One small motor drives a floor robot's swivelling wheel turret and two brushes; this housing holds the motor and its gears in line and keeps dust out. Take the turret's axis and the housing's underside as datum, in mm. Below sits a collar of 27.4 inner and 28.9 outer radius, with screw bosses on a 30.8 radius at 15, 135 and 255 degrees; a notch 5.2 wide and 2.4 deep cuts through its rim at (-28, 0). The turret's acetal neck, 7 across, rises on the axis from z -9.4 to 3.6, with a 2.5 shaft inside; wheel thrust of 1.7 N acts on it at z -36. A ring 9.8 across at the neck's foot, in a cup 11.8 across, carries the robot's front end on this housing. An FA-130 motor (20.1 x 15.1 can, 6.15 boss) hangs at (-41.5, 0). Gears turn on 2 mm pins at (-28, 0) and (-14, 0), and, at 175 rpm or less, on 3 mm pivots of their own at (-7.4, 17.4) and (8.1, 21.6). A cover closes it at z 12. Make 200,000 a year.

All the centre distances lie in one piece, so the mould sets every mesh. ABS is stiff and accurate, and greased bores in it will do at 175 rpm.

The tray is 12 mm deep with 1.5 mm walls, and its round floor doubles as the roof of the collar. On the turret's axis a bush reaches 9.4 mm below the underside and bears the neck over 13 mm. That length matters because the wheels push 36 mm below; in a bush as short as the floor is thick, the turret would tip. The bore tapers with the neck and leaves 0.1 mm a side.

The motor slides up into a sleeve 12 mm deep. Its boss centres it in a 6.22 mm hole, and six crush ribs, four on the flats and two on the round sides, grip the can without screws. The gear pins press into bosses that stand on both sides of the floor.

The part in CadQuery (millimetres):

```python
"""Gear case, built about the turret's axis. Here z counts from the ground under the robot, so the housing's underside lies at 36."""

import cadquery as cq
from math import acos, atan2, cos, degrees, dist, radians, sin, tan

THIN = 1.5
RIB = 1.0
DRAFT, PLAY, LEAD_IN = 0.6, 0.2, 0.3       # degrees; running clearance; chamfer at bores
BOSS, PILOT, SCREW_HOLE = 4.4, 1.7, 2.4    # for ST2.2 tapping screws
SIDES = (1, -1)
MODULE = 0.5
SHIFT = 0.3
Z_MOTOR, Z_WHEEL, Z_PINION, Z_BRUSH = 10, 44, 12, 32
PIN_D = 2
SHAFT_D = 2.5
PRESS = 0.04
TURRET_Y = 74
TURRET_NECK = 7
COLLAR_R, CASE_Z, CASE_TOP, THRUST_Z, BUSH_Z = 27.4, 36, 48, 26.6, 41.1
LEVELS = [38.1 + 3.3 * k for k in range(3)]              # undersides of the three wheels
PIN_Z = 35
CASE_PLAN = [(-53, -15), (21, -15), (21, 33), (-15, 33), (-20, 15), (-53, 15)]  # from the turret's axis
CASE_LUGS = [(-53.6, -5), (21.6, -2), (-4, 33.6)]
MOUNT_R, MOUNT_ANGLES = 30.8, (15, 135, 255)
MOTOR_D = 20.1
MOTOR_FLATS = 15.1
MOTOR_BOSS = 6.15
MOTOR_SLEEVE = 12
BRUSH_GEAR_ANGLE = 113
JOURNAL = 4
BRUSH_X, BRUSH_Y = 88, 80                  # the two brushes, from the robot's centre; equally long belts drive them from the gears on 3 mm pivots


def slope(height, angle=DRAFT):
    return height * tan(radians(angle))


def polar(radius, angle, centre=(0, 0)):
    return centre[0] + radius * cos(radians(angle)), centre[1] + radius * sin(radians(angle))


def bearing(a, b):
    return degrees(atan2(b[1] - a[1], b[0] - a[0]))


TURRET = (0, TURRET_Y)
STAGE = MODULE * (Z_WHEEL + Z_PINION) / 2
GEAR_PINS = [(-2 * STAGE, 0), (-STAGE, 0)]
MOTOR_X = -2 * STAGE - MODULE * (Z_WHEEL + Z_MOTOR) / 2
BRUSHES = [(s * BRUSH_X, BRUSH_Y) for s in SIDES]
LEFT_GEAR = polar(MODULE * ((Z_WHEEL + Z_BRUSH) / 2 - SHIFT), BRUSH_GEAR_ANGLE, TURRET)
BELT_SPAN, PAIR, ACROSS = dist(LEFT_GEAR, BRUSHES[1]), MODULE * Z_BRUSH, dist(LEFT_GEAR, BRUSHES[0])
RIGHT_GEAR = polar(PAIR, bearing(LEFT_GEAR, BRUSHES[0]) + degrees(acos((PAIR ** 2 + ACROSS ** 2 - BELT_SPAN ** 2) / (2 * PAIR * ACROSS))), LEFT_GEAR)
BRUSH_GEARS = [RIGHT_GEAR, LEFT_GEAR]
BRUSH_GEAR_SEATS = [(x, y - TURRET_Y) for x, y in BRUSH_GEARS]
MOUNTS = [polar(MOUNT_R, a) for a in MOUNT_ANGLES]


def flatted(diameter, flats, z0, z1):
    """A circle with two flats across x, on the motor's axis; it narrows by the draft toward z1."""
    base = cq.Workplane("XY", origin=(MOTOR_X, 0, z0))
    block = base.rect(flats, 2 * diameter).extrude(z1 - z0, taper=DRAFT)
    return base.circle(diameter / 2).extrude(z1 - z0, taper=DRAFT).intersect(block)


def spun(profile, at=(0, 0)):
    """A profile of (radius, z) revolved about a vertical axis."""
    return (
        cq.Workplane("XZ", origin=(at[0], at[1], 0))
        .polyline(profile)
        .close()
        .revolve(360, (0, 0, 0), (0, 1, 0))
    )


def peg(diameter, z0, z1, draft=DRAFT, at=(0, 0)):
    """Round, rooted at z0, with the diameter at its tip z1."""
    return spun([(0, z0), (diameter / 2 + slope(abs(z1 - z0), draft), z0), (diameter / 2, z1), (0, z1)], at)


def bore(diameter, mouth, end, draft=0, at=(0, 0)):
    """A hole with a lead-in at its mouth and the diameter at its end. Press seats have no draft."""
    into = LEAD_IN if end > mouth else -LEAD_IN
    r = diameter / 2 + slope(abs(end - mouth), draft)
    return spun([(0, mouth), (r + LEAD_IN, mouth), (r, mouth + into), (diameter / 2, end), (0, end)], at)


def case_plan():
    outline = cq.Wire.makePolygon([cq.Vector(x, y, 0) for x, y in CASE_PLAN], close=True)
    return cq.Workplane(obj=outline.fillet2D(6, outline.Vertices())).toPending()


def make_gear_case():
    floor = CASE_Z + THIN
    case = case_plan().extrude(CASE_TOP - CASE_Z, taper=DRAFT).translate((0, 0, CASE_Z))

    # Screw bosses with their cored pilot holes
    depth = 10
    for lug in CASE_LUGS:
        case = case.union(peg(BOSS, CASE_Z, CASE_TOP, 0.8, at=lug))
        case = case.cut(bore(PILOT - 2 * slope(depth - 5), CASE_TOP, CASE_TOP - depth, DRAFT, at=lug))

    cavity = case_plan().offset2D(-THIN, "intersection").extrude(floor - CASE_TOP, taper=DRAFT)
    case = case.cut(cavity.translate((0, 0, CASE_TOP)))

    # Roof of the turret collar, with a pilot and three ears
    case = case.union(peg(2 * (COLLAR_R + THIN), CASE_Z, floor, 0))
    r0, r1, inset = COLLAR_R - 1.3, COLLAR_R - 0.1, slope(2, 5)
    pilot = spun([(r0, CASE_Z), (r1, CASE_Z), (r1 - inset, CASE_Z - 2), (r0 + inset, CASE_Z - 2)])
    gap = (
        cq.Workplane("XY", origin=(0, 0, CASE_Z))
        .polyline([(0, 0), polar(40, 165), polar(40, 195)])
        .close()
        .extrude(-2, taper=-5)
    )
    case = case.union(pilot.cut(gap))
    for mount in MOUNTS:
        case = case.union(peg(BOSS + 2, CASE_Z, floor, 0, at=mount))
        case = case.cut(peg(SCREW_HOLE, CASE_Z, floor, 0, at=mount))

    # Swivel bush, which reaches down into the turret; the drive shaft passes through its roof.
    # The case's own bores are greased, and none sees over 175 rpm
    case = (
        case.union(peg(TURRET_NECK + 3.4, floor, BUSH_Z))
        .union(peg(TURRET_NECK + 3.4, CASE_Z, THRUST_Z))
        .cut(bore(TURRET_NECK + PLAY, THRUST_Z, BUSH_Z - 1.2, DRAFT))
        .cut(bore(SHAFT_D + PLAY, BUSH_Z - 1.2, BUSH_Z))
    )
    for place, level in zip(GEAR_PINS, LEVELS):
        case = (
            case.union(peg(BOSS - 0.2, floor, level - 0.4, at=place))
            .union(peg(BOSS + 0.4, CASE_Z, PIN_Z - 1, at=place))
            .cut(bore(PIN_D - PRESS / 2, level - 0.4, PIN_Z, at=place))
        )
    for seat in BRUSH_GEAR_SEATS:
        case = case.union(peg(JOURNAL + 1.6, floor, LEVELS[2] - 0.4, at=seat))
        case = case.cut(bore(JOURNAL - 1 + PLAY, LEVELS[2] - 0.4, floor, DRAFT, at=seat))

    # Sleeve for an FA-130 motor: its boss pilots it, and crush ribs on its flats and its round sides hold it
    mouth = CASE_Z - MOTOR_SLEEVE
    case = case.union(flatted(MOTOR_D + 3.4, MOTOR_FLATS + 3.4, CASE_Z, mouth))
    case = case.cut(flatted(MOTOR_D + 0.7, MOTOR_FLATS + 0.7, mouth, CASE_Z))
    rib = (
        cq.Workplane("XZ")
        .polyline([(0.6, CASE_Z), (-PRESS, CASE_Z), (-PRESS, mouth + 4), (0.6, mouth)])
        .close()
        .extrude(RIB, both=True)
        .intersect(cq.Workplane("XY", origin=(0, 0, CASE_Z)).rect(4, RIB).extrude(mouth - CASE_Z, taper=1))
    )
    ribs = [(a, MOTOR_FLATS / 2, y) for a in (0, 180) for y in (-4, 4)] + [(a, MOTOR_D / 2, 0) for a in (90, 270)]
    for angle, x, y in ribs:
        case = case.union(
            rib.translate((x, y, 0)).rotate((0, 0, 0), (0, 0, 1), angle).translate((MOTOR_X, 0, 0))
        )
    return case.cut(bore(MOTOR_BOSS + 0.07, CASE_Z, floor, at=(MOTOR_X, 0)))


result = make_gear_case()
```
